A drone's camera tilts from level to straight down in a two-part housing. This is the front part; it holds the camera module.

Datum: the tilt axis, at mid-width; x to the right as seen from the front, z up, with the camera level.

- The rear part meets it in the upright plane through the axis. Two 1.4 x 5 mm tapping screws come through from there, at x = -7.2, z = 8.4 and at x = 7, z = -8.
- Trunnions 6 mm across enter from both sides on the axis, from bosses whose faces stand at x = ±12.1 mm.
- Camera module: 8.5 x 8.5 x 4 mm, its front face 8.1 mm ahead of the axis. A 5 mm barrel is 1 mm long, and a 4.3 mm lens reaches 2.1 mm from that face.
- A trim plate, 10.2 x 12.6 x 1 mm, sits round the lens, its face level with the lens's tip.
- The view must be clear to 60 degrees off the lens's axis.
- A servo 6.3 mm thick lies centred on the joint plane, x from -4.5 to 10.2, z from -3.3 to 10.2. It must not shift forward.
- Everything swings within 20 mm of the axis, and behind it within 17 mm, where the body's wall stands.
- 60,000 a year.

Everything here faces forward or backward, so the part is moulded in ABS and drawn along the lens. The trunnion holes lie in the joint plane: each half of the housing has half of a 6.25 mm hole, and no slide is needed.

The housing is 24 mm wide, which leaves 0.1 mm to each boss. A funnel opens from the trim plate's seat to 15 x 19 mm over 3 mm. From the lens's tip that clears 68 degrees to the sides and more above and below. The seat is 1 mm deep. Behind its 1.1 mm floor, a collar with an 8.6 mm square opening locates the module, whose barrel passes through a 5.3 mm hole.

A solid ring round the funnel would be up to 2.9 mm thick, against walls of 1.1 mm, and its face would sink. So the ring is cored from behind by a groove 1.5 mm deep, with about 1.1 mm left on either side and 1.5 mm in front. The two screw bosses and the servo's peg stand in the groove; at these three spots some sink will remain.

A 2 mm peg ends 0.03 mm in front of the servo and keeps it back. Two bosses with 1.1 mm pilots take tapping screws from the rear half. Five ribs run along a recess on top, and their corners swing within 18 mm of the axis, above and ahead of it. Looking straight down, the part reaches 12.6 mm behind the axis, clear of the body's wall.

CAD program (FreeCAD, mm):

```python
"""Camera front."""

import math
import FreeCAD as App
import Part
from FreeCAD import Vector

WALL = 1.1
DRAFT = 1.0
CAMERA_FRONT = [(0, 12, -12.6, 15.4, 5), (-10.6, 11.8, -12.3, 14.2, 5), (-13.2, 8.6, -10.8, 10.4, 3)]
FUNNEL, PLATE_Y, PLATE = (7.5, 9.5, 2.2), -10.2, (5.2, 6.4, 1.6)  # half width, half height, corner radius
RIB_COUNT, RIB_PITCH, RIB_W, RIB_FOOT, RIB_TOP = 5, 2.55, 1.3, 14.3, 16
SMALL_SCREW = (1.4, 5)
PILOT = 0.78
SMALL_BOSS_D = 3.2
CAMERA_SCREWS = [(-7.2, 8.4), (7, -8)]
MODULE = (8.5, 4, 5)
SERVO = (-4.5, 10.2, 6.3, -3.3, 10.2)
TRUNNION_D = 6

FORWARD = App.Rotation(Vector(1, 0, 0), 90)  # x across, y up, z toward the nose
SIDEWAYS = App.Rotation(Vector(1, 1, 1), 120)  # x toward the tail, y up, z to the right


def tan(angle):
    return math.tan(math.radians(angle))


def ring(plan, y):
    """A closed wire round a plan of (x0, x1, z0, z1, corner radius), at y."""
    x0, x1, z0, z1, radius = plan
    spots = [Vector(x0, y, z0), Vector(x1, y, z0), Vector(x1, y, z1), Vector(x0, y, z1)]
    if not radius:
        return Part.makePolygon(spots + spots[:1])
    edges = []
    for k, at in enumerate(spots):
        after = spots[(k + 1) % 4]
        back, on = (spots[k - 1] - at).normalize(), (after - at).normalize()
        middle = at + (back + on) * (radius * (1 - math.sqrt(0.5)))
        edges.append(Part.Arc(at + back * radius, middle, at + on * radius).toShape())
        edges.append(Part.LineSegment(at + on * radius, after - on * radius).toShape())
    return Part.Wire(edges)


def inset(plan, by):
    """A plan of (x0, x1, z0, z1, corner radius), moved inward."""
    x0, x1, z0, z1, radius = plan
    return (x0 + by, x1 - by, z0 + by, z1 - by, radius and max(radius - by, 0.2))


def stack(*levels):
    """A solid through (plan, y) levels."""
    return Part.makeLoft([ring(plan, y) for plan, y in levels], True, True)


def prism(plan, y0, y1, draft=DRAFT):
    """The plan, true at y0, drawn to y1 and narrowing by the draft."""
    return stack((plan, y0), (inset(plan, abs(y1 - y0) * tan(draft)), y1))


def post(d, spot, y0, y1, draft=DRAFT):
    """A boss or cored hole, d across at y0 and narrowing forward to y1."""
    deep = y0 - y1
    if draft:
        solid = Part.makeCone(d / 2, d / 2 - deep * tan(draft), deep)
    else:
        solid = Part.makeCylinder(d / 2, deep)
    solid.Placement = App.Placement(Vector(spot[0], y0, spot[1]), FORWARD)
    return solid


def camera_hull(w):
    """One half of the camera's housing; its room runs out through the open side."""
    levels = []
    for (y, half, z0, z1, r), shift in zip(CAMERA_FRONT, (w, w * 0.4, w)):
        by = w * (0.5 if y == CAMERA_FRONT[-1][0] else 1)
        levels.append((inset((-half, half, z0, z1, r), by), y + shift))
    return stack(*levels)


def pilot(screw, spot, y, deep):
    return post(screw[0] * PILOT, spot, y, y - deep, 0)


def inside(hull, *solids):
    """The solids, as far as they lie inside the hull."""
    return [s for solid in solids for s in solid.common(hull).Solids]


def funnel(w):
    """The funnel round the lens, with the plate's seat at its bottom."""
    def plan(half, high, r):
        return inset((-half, half, -high, high, r), -w)

    back = w * 0.35  # keeps the sloping wall as thick as the others
    return stack((plan(*FUNNEL), CAMERA_FRONT[-1][0] - 0.02 + back),
                 (plan(*PLATE), PLATE_Y + back),
                 (inset(plan(*PLATE), 0.05), PLATE_Y + 1 + w))


def rib_bed(w):
    half = RIB_COUNT * RIB_PITCH / 2 + 0.7
    return prism((-half - w, half + w, RIB_FOOT - w, 22, 0), 1.5, -14, -0.6)


def camera_room(w):
    """In front it ends in a groove, which cores the ring round the funnel."""
    nose = Part.makeBox(40, w - 12.8 + 20, 40, Vector(-20, -20, -20))
    return camera_hull(w).cut([rib_bed(w), funnel(w), nose]).Solids[0]


def trunnion_holes():
    hole = Part.makeCylinder((TRUNNION_D + 0.25) / 2, 30)
    hole.Placement = App.Placement(Vector(-15, 0, 0), SIDEWAYS)
    return hole


def camera_ribs(profile):
    ribs = []
    for k in range(RIB_COUNT):
        x = (k - (RIB_COUNT - 1) / 2) * RIB_PITCH
        ribs.append(stack(*(((x - RIB_W / 2 + abs(y) / 90, x + RIB_W / 2 - abs(y) / 90, RIB_FOOT - 0.6, z, 0), y)
                            for y, z in profile)))
    return ribs


back_of_seat, half = PLATE_Y + 1 + WALL, MODULE[0] / 2 + 0.05
front = camera_hull(0)
front = front.cut([funnel(0), rib_bed(0), camera_room(WALL), trunnion_holes()])
front = front.fuse(camera_ribs([(0, RIB_TOP), (-8.4, RIB_TOP - 0.2), (-9.8, RIB_FOOT - 0.1)]))
# The module's pocket, screw bosses, and a peg that keeps the servo from shifting forward
front = front.fuse(prism((-half - 1, half + 1, -half - 1, half + 1, 1), back_of_seat + 2, back_of_seat - 0.5, -DRAFT))
front = front.cut([prism((-half, half, -half, half, 0), back_of_seat, back_of_seat + 3, 0),
                   post(MODULE[2] + 0.3, (0, 0), -6, -11, 0)])
front = front.fuse(inside(camera_room(WALL / 2),
                          *(post(SMALL_BOSS_D, spot, 0, -12, -0.6) for spot in CAMERA_SCREWS),
                          post(2, (4, 8.4), -SERVO[2] / 2 - 0.03, -12, -0.6)))
front = front.cut([pilot(SMALL_SCREW, spot, 0, 7) for spot in CAMERA_SCREWS])

result = front.removeSplitter()
Part.show(result)
```
